Design the arm that carries a folding quadcopter's front left motor, 200,000 a year. Distances run from the hinge axis, heights from the ground. Open, it points 30° ahead of square to the body; it swings 100° back on an upright post, 6.6 mm thick at z = 30, where a ledge carries the arm, and 6.36 at z = 41.6. A 0.35 mm, 45° bevel widens the post's foot to 7.3 mm. At z = 41.6 a non-turning ring, sprung down with 21 N, presses two opposite lobes, fore and aft of the post, into the arm in both end positions: 0.75 mm deep, 0.9 wide at the tip, with 50° flanks, 3.4 to 4.9 mm out. Upright stops stand 5 mm from the arm's middle, up to 9.6 mm out. The motor's axis is at 77.5 mm, its 14 mm base at z = 29.4 on three M1.6 screws on a 10 mm circle; its 19.6 mm bell starts 2.2 higher. Three 0.8 mm leads, which end in a plug 6.7 mm wide and 1.7 thick, must run hidden to the body. A leg closes the motor end at z = 22, and a cemented cover may close the rest. Thrust reaches 0.6 N.

Thrust is small, so the leads and the hinge shape this arm. I mould it in ABS as a 10 mm wide channel with 1 mm walls, open below. The mould draws straight, the leads drop in, and the cover later makes it a box. Two ribs inside set the cover's height.

At the hinge, a sleeve with a tapered bore leaves 0.25 mm of play on the post. Between sleeve and outer wall is a ring about 1.1 mm wide, where the leads pass round the post one above another before leaving through a notch.

The eye's roof is 2.4 mm thick and carries two pairs of grooves, 0.95 mm deep. Their far flanks stand back 0.45 mm, so a lobe bears on one flank only and drives the arm onto its stop. A web 8.5 mm out backs the side wall where it strikes.

The 20.6 mm pod has a 1 mm floor under the motor, with a slot at the edge of the base for the leads and their plug. The slot is still too tight: it is 7.4 by 2.4 mm with round ends, which leaves a 1.7 mm thick plug 5 + 2 √(1.2² − 0.85²) = 6.69 mm for its 6.7 mm width, so it jams unless it is tipped. The slot must become 7.8 mm long, which leaves 7.09 mm.

The part in CadQuery (millimetres):

```python
"""Front left arm."""

import math
import cadquery as cq

SIDES = (1, -1)
FAR = 200
WALL = 1.0
DRAFT = 1.0  # degrees, on faces that show
CORE_DRAFT = 0.6  # degrees, inside
SCREW_LENGTH, SCREW_HEAD_H, SCREW_PILOT, SCREW_BOSS = 4, 1.16, 1.1, 3.0  # thread-forming
MOTOR_SCREW_CLEAR = 1.8  # ISO 7045
POST_D, POST_PLAY = 6.4, 0.25  # greased
POST_ROOT = POST_D + 0.2  # a front post at its foot
EYE_R, SLEEVE_R, EYE_ROOF = 6.6, 4.55, 2.4
LOBE_DEPTH, LOBE_TIP, LOBE_FLANK, LOBE_SPAN = 0.75, 0.9, 50, (3.4, 4.9)  # its two lobes lie right under the spring, so that the ring isn't bent
GROOVE_RELIEF = 0.2  # a groove's floor and far flank stand clear, so that the lobe drives the arm onto its stop
FRONT_RELIEF = 0.45  # a front groove's far flank: this eye has no heel, and takes up its play on the post as well
RAMP_R = 8  # outside this an arm may rise above its eye
CAP_R = 7.2
EYE_Z, EYE_H, LENGTH, HEADING, FOLD, POD_Z = 41.6, 11.55, 77.5, -30, 100, 22
EYE_LOW = EYE_Z - EYE_H
TOP = ((10, 41.6, 20), (59.5, 38, 4), (65.5, 34.4, 3))
BOTTOM = ((16, 30.1), (62, 25), (68, 22))
NOTCH, PROPS = (95, 228), (24, 53)
ARM_W, ARM_EDGE = 10, 1.0
COVER_START = 8.6
NECK_RIBS, NECK_END, STOP_WEB, WEB_CLEAR = (1.4, -1.6), 15, 8.5, 4.8  # the web stands clear of the leads
POD_D, POD_H, MOTOR_SEAT = 20.6, 9.3, 7.4
POD_SCREWS = [(1.8, s * 6.5) for s in SIDES]
MOTOR_PCD = 10
MOTOR_HOLES = [(MOTOR_PCD / 2 * math.cos(a), MOTOR_PCD / 2 * math.sin(a)) for a in (0, 2 * math.pi / 3, -2 * math.pi / 3)]
LEAD_R = 7.9  # where the three leads go down through the pod


def tan(angle):
    return math.tan(math.radians(angle))


def polar(r, angle):
    """The point r along a heading."""
    return r * math.cos(math.radians(angle)), r * math.sin(math.radians(angle))


def height(line, u):
    """The height of a polyline at u; level beyond its ends."""
    u = min(max(u, line[0][0]), line[-1][0])
    return next(a[1] + (b[1] - a[1]) * (u - a[0]) / (b[0] - a[0]) for a, b in zip(line, line[1:]) if u <= b[0])


def under(line, lift=0.0, to=-FAR):
    """The region between a polyline, run on level at both ends, and the height `to`."""
    run = [(-FAR, line[0][1]), *line, (FAR, line[-1][1])]
    return [(u, v + lift, *r) for u, v, *r in run] + [(FAR, to), (-FAR, to)]


def rect(u0, u1, v0, v1):
    return [(u0, v0), (u1, v0), (u1, v1), (u0, v1)]


def grown(points, grow):
    """The corners (u, v) or (u, v, radius) of an outline, moved outward by grow."""
    at = [cq.Vector(p[0], p[1]) for p in points]
    turn = math.copysign(1, sum(a.cross(b).z for a, b in zip(at, at[1:] + at[:1])))
    out = []
    for k, p in enumerate(points):
        a, b = (at[k] - at[k - 1]).normalized(), (at[(k + 1) % len(at)] - at[k]).normalized()
        to = at[k] + cq.Vector(a.y + b.y, -a.x - b.x) * (turn * grow / (1 + a.dot(b)))
        r = p[2] if len(p) > 2 else 0
        out.append((to.x, to.y, r and max(r + grow * math.copysign(1, a.cross(b).z * turn), 0.2)))
    return out


def outline(workplane, points, grow=0.0):
    """A closed outline with its corners rounded; the first corner is sharp."""
    corners = grown(points, grow)
    at = [cq.Vector(u, v) for u, v, _ in corners]
    path = workplane.moveTo(at[0].x, at[0].y)
    for k in range(1, len(at)):
        r = corners[k][2]
        if r:
            a, b = (at[k] - at[k - 1]).normalized(), (at[(k + 1) % len(at)] - at[k]).normalized()
            reach = r * (b - a).Length / (a + b).Length
            start, end = at[k] - a * reach, at[k] + b * reach
            path = path.lineTo(start.x, start.y).tangentArcPoint((end.x, end.y), relative=False)
        else:
            path = path.lineTo(at[k].x, at[k].y)
    return path.close()


def tapered(points, z0, z1, draft=DRAFT, grow=0.0):
    """A drafted extrusion: the outline lies at z0 and shrinks toward z1."""
    start = outline(cq.Workplane("XY", origin=(0, 0, z0)), points, grow)
    end = start.workplane(offset=z1 - z0)
    return outline(end, points, grow - abs(z1 - z0) * tan(draft)).loft(ruled=True)


def through(points, grow=0.0):
    """A side profile, extruded right through."""
    return outline(cq.Workplane("XZ", origin=(0, FAR, 0)), points, grow).extrude(2 * FAR)


def peg(at, d, z0, z1, draft=CORE_DRAFT):
    """A round boss or hole: d across at z0, shrinking toward z1."""
    length = abs(z1 - z0)
    way = cq.Vector(0, 0, math.copysign(1, z1 - z0))
    return cq.Workplane(obj=cq.Solid.makeCone(d / 2, d / 2 - length * tan(draft), length, cq.Vector(*at, z0), way))


def lead_in(at, d, z, size=0.3):
    """A chamfer at the mouth of a hole that runs up from z."""
    return peg(at, d + 2 * size, z, z + size + 0.1, 45)


def screw_boss(at, end, root, depth):
    """A boss for a thread-forming screw. Beyond the screw the hole runs on, drafted, to core the boss out."""
    straight = min(depth, SCREW_LENGTH - WALL)
    return (
        peg(at, SCREW_BOSS, end, root, -DRAFT)
        .cut(cq.Workplane("XY", origin=(*at, end)).circle(SCREW_PILOT / 2).extrude(straight))
        .cut(peg(at, SCREW_PILOT, end + straight, end + depth, 2 * DRAFT))
        .cut(lead_in(at, SCREW_PILOT, end, 0.2))
    )


def over_eye(sink=0.0):
    """The room above the eye for the ring with the lobes and for what keeps it from turning."""
    return peg((0, 0), 2 * (RAMP_R + 0.4 * sink), EYE_Z - sink, EYE_Z + 12, -45)


def under_eye():
    return peg((0, 0), 2 * (CAP_R + 0.4), EYE_LOW, EYE_LOW - 25, -15)


def lead_notch():
    a, b = NOTCH
    fan = [polar(SLEEVE_R + 0.4, a), polar(10, a), polar(12, (a + b) / 2), polar(10, b), polar(SLEEVE_R + 0.4, b), polar(SLEEVE_R + 0.9, (3 * b + a) / 4),
           polar(SLEEVE_R + 0.9, (a + b) / 2), polar(SLEEVE_R + 0.9, (b + 3 * a) / 4)]
    return tapered(fan, EYE_LOW + 3.8, EYE_LOW - 2, -DRAFT)


def lobe(top, deeper=0.0, wider=0.0):
    """The section of a detent's lobe, up to `top` above the eye's face. A groove is deeper, and wider on one side."""
    foot, head, low = LOBE_TIP / 2 - deeper / tan(LOBE_FLANK), LOBE_TIP / 2 + (LOBE_DEPTH + top) / tan(LOBE_FLANK), -LOBE_DEPTH - deeper
    left, right = min(wider, 0), max(wider, 0)
    return [(left - head, top), (left - foot, low, 0.3), (right + foot, low, 0.3), (right + head, top)]


def detent_grooves():
    """In the eye's top face, a pair for the open arm and a pair for the folded one."""
    grooves = []
    for angle, way in ((0, 1), (-FOLD, -1)):
        for half in (0, 180):
            along = 90 - HEADING + angle + half
            plane = cq.Plane(origin=(*polar(-0.1, along), EYE_Z), xDir=(*polar(1, along + 90), 0), normal=(*polar(1, along), 0))
            section = lobe(0.1, GROOVE_RELIEF, math.copysign(FRONT_RELIEF, way * FOLD))
            grooves.append(outline(cq.Workplane(plane), section).extrude(LOBE_SPAN[1] + 0.6))
    return grooves


def arm_room(wall):
    """The channel in an arm, open downward from the eye to the pod."""
    motor = (LENGTH, 0)
    return (
        tapered(rect(0, LENGTH - 5, -ARM_W / 2, ARM_W / 2), POD_Z - 1, 50, CORE_DRAFT, -wall)
        .union(peg((0, 0), 2 * (EYE_R - wall) + 0.15, EYE_LOW - 2, 50, 0.75))
        .cut(through(under(TOP, 0, FAR), wall))
        .cut(over_eye(EYE_ROOF * wall))
        .cut(peg(motor, POD_D + 2 * wall - 0.2, POD_Z + MOTOR_SEAT - wall, 50, -CORE_DRAFT))
        .union(peg(motor, POD_D - 2 * wall, POD_Z - 1, POD_Z + MOTOR_SEAT - wall, DRAFT))
    )


def cover_prop(s):
    """A rib on the arm's flank that the cover lies under; the leads run along the other flank."""
    rib = tapered(rect(s - 0.45, s + 0.45, -ARM_W / 2 + WALL / 2 + 0.1, 0.5), height(BOTTOM, s), 50, -CORE_DRAFT)
    return rib.cut(through(under(BOTTOM), WALL))


def left_arm():
    """Origin under the hinge, x toward the motor."""
    motor, seat = (LENGTH, 0), POD_Z + MOTOR_SEAT

    beam = tapered(rect(0, LENGTH - 5, -ARM_W / 2, ARM_W / 2), POD_Z - 1, 50, CORE_DRAFT).cut(through(under(TOP, 0, FAR)))
    beam = (
        beam.edges()
        .filter(lambda e: e.BoundingBox().zmin > POD_Z + 5 and abs(e.Center().y) > 1)
        .fillet(ARM_EDGE)
        .cut(through(under(BOTTOM)))
    )

    low_edge = BOTTOM[0][1] - 0.2
    inside = peg((0, 0), 2 * SLEEVE_R - 0.2, EYE_LOW - 2, 50, -CORE_DRAFT)
    for s in PROPS:
        inside = inside.union(cover_prop(s))
    for y in NECK_RIBS:  # these tie the sleeve to the beam
        inside = inside.union(tapered(rect(SLEEVE_R - 1.5, NECK_END, y - WALL / 2, y + WALL / 2), low_edge, 50, -CORE_DRAFT))
    inside = inside.cut(through([(CAP_R - 0.2, low_edge), (COVER_START, low_edge + 2), (NECK_END + 1, low_edge + 2), (NECK_END + 1, low_edge - 3), (CAP_R - 0.2, low_edge - 3)]))
    web = rect(STOP_WEB - WALL / 2, STOP_WEB + WALL / 2, -(ARM_W - WALL) / 2, (ARM_W - WALL) / 2)
    inside = inside.union(tapered(web, EYE_LOW + WEB_CLEAR, 50, -CORE_DRAFT))  # backs the flank at the stop
    inside = inside.cut(through(under(TOP, -WALL / 2, FAR)))
    for x, y in POD_SCREWS:
        inside = inside.union(screw_boss((LENGTH + x, y), POD_Z + SCREW_HEAD_H + 0.2 + WALL, seat - WALL / 2, 4))

    bore = POST_ROOT + POST_PLAY
    part = (
        beam
        .union(peg((0, 0), 2 * EYE_R + 0.05, EYE_LOW - 1.5, EYE_Z + 1.5))
        .union(peg(motor, POD_D, POD_Z, POD_Z + POD_H, DRAFT))
        .cut(peg(motor, POD_D - 0.2, POD_Z + POD_H, 50, -DRAFT))  # room for the bell
        .cut(peg(motor, POD_D - 2.4, seat, POD_Z + POD_H, -DRAFT))  # the motor's seat
        .cut(arm_room(WALL))
        .union(inside)
        .cut(over_eye())
        .cut(under_eye())
        .cut(lead_notch())
        .cut(peg((0, 0), bore, EYE_LOW - 0.1, EYE_Z + 1))
        .cut(lead_in((0, 0), bore, EYE_LOW))
    )
    for groove in detent_grooves():
        part = part.cut(groove)

    openings = (
        cq.Workplane("XY", origin=(*motor, seat - 2))
        .circle(5.6 / 2)
        .pushPoints(MOTOR_HOLES)
        .circle(MOTOR_SCREW_CLEAR / 2)
        .pushPoints([(0.6 - LEAD_R, 0)])
        .slot2D(7.4, 2.4, 90)  # the leads and their plug pass here
        .extrude(3)
    )
    return part.cut(openings)


result = left_arm()
```
